For service, a welding torch has to come sideways out of its holder on a robot, and this is the removable half of that holder. Take the torch's axis as datum. The torch body is a 32 mm cylinder, free to be gripped over 62 mm of its length. The fixed half ends in a flat face 0.5 mm behind the axis, 56 mm wide and 62 mm long. It has four M5 threads, 44 mm apart across the torch and 42 mm apart along it. The grip must hold against the pull of the torch cable, some 20 N, and against knocks. There is spatter about, and 500 are wanted a year.

To grip, the two halves must never meet. The cap's flat face lies 0.5 mm in front of the axis, which leaves a 1 mm gap for the screws to pull on. Its bore is 32 mm like the torch body, and it uses the full 62 mm of length.

It is milled from a sawn block of 6061-T6. The back is rounded, and 9 mm of metal remains over the middle of the bore.

The four corners are milled down to flat seats 13 mm from the axis. The M5 heads then bear squarely, can be reached from the front, and need no long screws. The full-height ridge between the seats keeps the cap stiff. Screw holes are 5.5 mm.

The part in build123d (millimetres):

```python
"""Clamp cap."""

import math
from collections import namedtuple
from build123d import *

def tan(a):
    return math.tan(math.radians(a))


def grid(w, h):
    return [(w / 2, h / 2), (-w / 2, h / 2), (-w / 2, -h / 2), (w / 2, -h / 2)]


def top(z, x=0, y=0):
    return Plane((x, y, z), (1, 0, 0), (0, 0, 1))


def front(x, y=0, z=0):
    return Plane((x, y, z), (0, 1, 0), (1, 0, 0))


def oblong(w, h, r, x=0, y=0):
    """An outline is a row of arcs (x, y, radius), anticlockwise, joined by tangents; a hollow arc has a negative radius."""
    return [(x + u, y + v, r) for u, v in dict.fromkeys(grid(w - 2 * r, h - 2 * r))]


STOCK = 3
LEAD_IN = 0.5
DRILL_POINT = 140
Cut = namedtuple("Cut", "kind plane at d depth open over fit through outline pitch point", defaults=(0, 0, 0, 0, False, False, None, 0, DRILL_POINT))
CENTRE = [(0, 0)]
CLEAR = {3: 3.4, 4: 4.5, 5: 5.5, 6: 6.6, 8: 9, 10: 11, 14: 15.5}


def seat(plane, d, depth, open=0, fit=True):
    return Cut("seat", plane, CENTRE, d, depth, open, fit=fit)


def pocket(plane, outline, depth, over=0):
    return Cut("pocket", plane, CENTRE, depth=depth, over=over, outline=outline)


def drilled(plane, at, d, depth, fit=False, over=0):
    return Cut("hole", plane, at, d, depth, over=over, fit=fit, through=True)


CLAMP_SIZE = (56, 62)
TORCH_GRIP = 32
CLAMP_SCREWS = grid(44, 42)
CLAMP_CAP_DEPTH, CLAMP_BORE = 25, dict(grip=seat(top(CLAMP_SIZE[1] / 2), TORCH_GRIP, CLAMP_SIZE[1], fit=False))
CLAMP_CAP, CLAMP_CAP_SEAT = [(1, -27.5, 0.5), (CLAMP_CAP_DEPTH - 14, -14, 14), (CLAMP_CAP_DEPTH - 14, 14, 14), (1, 27.5, 0.5)], 13
CLAMP_CAP_CUTS = dict(**{f"corner{k}": pocket(front(CLAMP_CAP_SEAT, *at), oblong(20, 20, 5.5), 0, over=12) for k, at in enumerate(grid(53, 51))},
                      screws=drilled(front(CLAMP_CAP_SEAT), CLAMP_SCREWS, CLEAR[5], CLAMP_CAP_SEAT))


def tangents(arcs, inset=0):
    """For each arc of an outline: where it begins, its middle, where it ends, its centre and its radius."""
    arcs = [(x, y, r - inset) for x, y, r in arcs]
    ways = [math.atan2(b[1] - a[1], b[0] - a[0]) + math.asin((a[2] - b[2]) / math.dist(a[:2], b[:2])) for a, b in zip(arcs, arcs[1:] + arcs[:1])]
    found = []
    for (x, y, r), come, go in zip(arcs, ways[-1:] + ways, ways):
        turn = (go - come) % math.tau if r > 0 else -((come - go) % math.tau)
        found.append((*[(x + r * math.sin(w), y - r * math.cos(w)) for w in (come, come + turn / 2, go)], (x, y), r))
    return found


def contour(arcs, plane=Plane.XY, inset=0):
    corners = tangents(arcs, inset)
    with BuildSketch(plane) as sketch:
        with BuildLine():
            for here, following in zip(corners, corners[1:] + corners[:1]):
                ThreePointArc(*here[:3])
                Line(here[2], following[0])
        make_face()
    return sketch.sketch


def polygon(points, plane=Plane.XZ):
    with BuildSketch(plane) as sketch:
        with BuildLine():
            Polyline(*points, close=True)
        make_face()
    return sketch.sketch


def block(x0, x1, y0, y1, z0, z1):
    return Solid.make_box(x1 - x0, y1 - y0, z1 - z0, Plane((x0, y0, z0)))


def drill_depth(cut):
    """The full-diameter depth of the drill ahead of a tap."""
    return cut.depth + (0 if cut.through else 2 * cut.pitch)


def removed(cut):
    """What one machined feature takes away."""
    if cut.kind == "flat":
        w, h = cut.outline
        return [cut.plane.location * block(-w / 2, w / 2, -h / 2, h / 2, 0, cut.over)]
    if cut.kind == "pocket":
        return [Solid.extrude(contour(cut.outline, cut.plane.offset(-cut.depth)).face(), cut.plane.z_dir * (cut.depth + cut.over))]
    if cut.kind == "tick":
        slots = [contour([(*p, r) for p in cut.outline], cut.plane.offset(z)).wire() for r, z in ((0.05, 0.05 - cut.depth), (2 * cut.depth, cut.depth))]
        return [Solid.make_loft(slots, ruled=True)]
    if cut.kind == "edge":
        corners = tangents(cut.outline)
        path = [edge for here, following in zip(corners, corners[1:] + corners[:1]) for edge in (Edge.make_three_point_arc(*here[:3]), Edge.make_line(here[2], following[0]))]
        start, along = path[1] @ 0, path[1] % 0
        wedge = polygon([(-cut.depth, 0), (cut.depth, -2 * cut.depth), (cut.depth, 0)], Plane(start, along.cross(Vector(0, 0, 1)), -along))
        return [cut.plane.location * Solid.sweep(wedge.face(), Wire(path[1:] + path[:1] if cut.through else path[1:-2]))]
    r, low, high = cut.d / 2, -cut.depth, cut.over
    if cut.kind == "backface":
        low, high = low - STOCK - 1, low
    if cut.kind == "spigot":
        points = [(r, low), (cut.open / 2, low), (cut.open / 2, 0), (r - LEAD_IN, 0), (r, -LEAD_IN)]
    elif cut.kind in ("rim", "mouth"):
        out = cut.depth if cut.kind == "rim" else -cut.depth
        points = [(r - out, 0), (r + out, 2 * low), (r + out, 0)]
    elif cut.kind == "groove":
        points = [(cut.open / 2, low), (r, low), (r, 0), (cut.open / 2, 0)]
    elif cut.kind == "seat" and cut.fit and not cut.through:
        points = [(0, low), (r, low), (r, -LEAD_IN), (r + LEAD_IN, 0), (0, 0)]
    elif cut.kind == "tap" and not cut.through:
        core, end = round(cut.d - cut.pitch + 0.01, 1) / 2, -drill_depth(cut)
        points = [(0, end - core / tan(DRILL_POINT / 2)), (core, end), (core, low), (r, low), (r, high), (0, high)]
    elif cut.kind == "hole" and not cut.through:
        points = [(0, low - r / tan(cut.point / 2)), (r, low), (r, high), (0, high)]
    else:
        points = [(0, low), (r, low), (r, high), (0, high)]
    tool = Solid.revolve(polygon(points).face(), 360, Axis.Z)
    return [cut.plane.location * Pos(x, y) * tool for x, y in cut.at]


def machine(*tables):
    """Cuts the listed faces, seats, pockets and holes into the part that is being built."""
    for table in tables:
        for cut in table.values():
            add(removed(cut), mode=Mode.SUBTRACT, clean=False)


with BuildPart() as cap:
    extrude(contour(CLAMP_CAP), CLAMP_SIZE[1] / 2, both=True)
    machine(CLAMP_BORE, CLAMP_CAP_CUTS)

result = cap.part
```
